- Panel standing across a robot's 203 mm wide deck: battery in front, electronics behind, handle on top. One needed yearly.
- Datum: middle of the bottom edge; (right, up) in mm.
- Braces, M4: (±82.5, 12.7), (±82.5, 31).
- Battery, 151 wide and 94 high, is pressed flat on the front by M4 rods: (±78.5, 49).
- Mainboard, M3: (−69.5, 35.5), (−69.5, 147.5), (42.5, 35.5), (40.5, 118.5).
- Converter, M3: 60 and 82 right, 92.5 and 115.5 up.
- Front fittings, M3: (59.5, 149), (59.5, 169), (25, 125), (−13, 125), (0, 125).
- Cable clips, M4: (−40, 111), (20, 111), (74, 104).
- Camera, 1/4 inch bolt: (0, 195).
- Handle, M3: (±80, 196), in forks 5 mm wide.
- Lift: 45 N through the handle.
- Cables pass both side edges.

The handle's forks fix the thickness at 5 mm, and plywood of that size is ample. Each handle screw carries 22.5 N on 3 x 5 mm of wood, or 1.5 MPa. Wood also keeps the boards and terminals on its two faces insulated from each other.

The panel is 178 mm wide. That puts 4.25 mm of wood outside the brace holes and leaves 12.5 mm at each side of the deck for cables. At 203 mm high it has 5.3 mm of wood above the handle holes and 4.7 mm above the camera hole.

It is routed and drilled from one side, front face up. The eight mainboard and converter holes are countersunk there, since the lower ones lie behind the battery and a raised head would dent its case. The rest are plain clearance holes.

The model, in build123d:

```python
"""Upright. Lies on its rear face; y is the height over the deck, and x runs to the robot's left."""

from build123d import *

PLY = 5
DECK_Z = 82  # underside above the floor
TOP = DECK_Z + PLY
UPRIGHT_W, UPRIGHT_H = 178, 203
M3_CLEAR, M4_CLEAR = 3.4, 4.5
M3_SINK = 6.3
BRACE_Y = 82.5
BRACE_HOLES = (12.7, 31)  # from the corner, on both legs
CLAMP_Y = 78.5
CLAMP_H = 49
FORK_SCREW_Y, FORK_SCREW_DROP = 80, 7
CAMERA_Z = 282
BOLT_HOLE = 6.6
PC_Y = -13.5
PC_Z = 178.5
PC_HOLES = [(-56, 56), (-56, -56), (56, -56), (54, 27)]  # the last also takes the heat sink's tab
CONVERTER_AT = (76, 181)
ATX_AT = (0, 10)
CONVERTER_HOLES = [(x, ATX_AT[1] + y) for x in (-16, 6) for y in (-11.5, 11.5)]  # close above and below the socket
STRIP_AT = (59.5, 246)
STRIP_PITCH = 10
FUSE_AT = (25, 212)
CHARGE_AT = (-24, 212)  # the bracket's outer face, and the socket's height
CHARGE_SCREWS = (11, 24)
CLIP_SCREW = 10
SWITCH_CLIPS_Y, SWITCH_CLIPS_Z, MOTOR_CLIP_AT = (-40, 20), 188, (84, 191)  # where the wires lie
UPRIGHT_BOLTS = [(side * BRACE_Y, at) for side in (-1, 1) for at in BRACE_HOLES]
CLAMP_RODS = [(side * CLAMP_Y, CLAMP_H) for side in (-1, 1)]
PC_POSTS = [(PC_Y + x, PC_Z + y - TOP) for x, y in PC_HOLES]
CONVERTER_POSTS = [(CONVERTER_AT[0] + x, CONVERTER_AT[1] + y - TOP) for x, y in CONVERTER_HOLES]
FORK_BOLTS = [(side * FORK_SCREW_Y, UPRIGHT_H - FORK_SCREW_DROP) for side in (-1, 1)]
STRIP_BOLTS = [(STRIP_AT[0], STRIP_AT[1] + k * STRIP_PITCH - TOP) for k in (-1, 1)]
FUSE_BOLT = (FUSE_AT[0], FUSE_AT[1] - TOP)
CHARGE_BOLTS = [(CHARGE_AT[0] + y, CHARGE_AT[1] - TOP) for y in CHARGE_SCREWS]
CLIP_BOLTS = [*[(y, SWITCH_CLIPS_Z + CLIP_SCREW - TOP) for y in SWITCH_CLIPS_Y], (MOTOR_CLIP_AT[0] - CLIP_SCREW, MOTOR_CLIP_AT[1] - TOP)]
CAMERA_BOLT = (0, CAMERA_Z - TOP)


def seen_from_front(*holes):
    return [(-y, height) for y, height in holes]


with BuildPart() as upright:
    with BuildSketch():
        Rectangle(UPRIGHT_W, UPRIGHT_H, align=(Align.CENTER, Align.MIN))
    extrude(amount=PLY)
    with Locations(Plane.XY.offset(PLY)):
        with Locations(*seen_from_front(*PC_POSTS, *CONVERTER_POSTS)):  # flush, as the battery bears here
            CounterSinkHole(M3_CLEAR / 2, M3_SINK / 2, counter_sink_angle=90)
        with Locations(*seen_from_front(*UPRIGHT_BOLTS, *CLAMP_RODS, *CLIP_BOLTS)):
            Hole(M4_CLEAR / 2)
        with Locations(*seen_from_front(*FORK_BOLTS, *STRIP_BOLTS, FUSE_BOLT, *CHARGE_BOLTS)):
            Hole(M3_CLEAR / 2)
        with Locations(*seen_from_front(CAMERA_BOLT)):
            Hole(BOLT_HOLE / 2)

result = upright.part
```
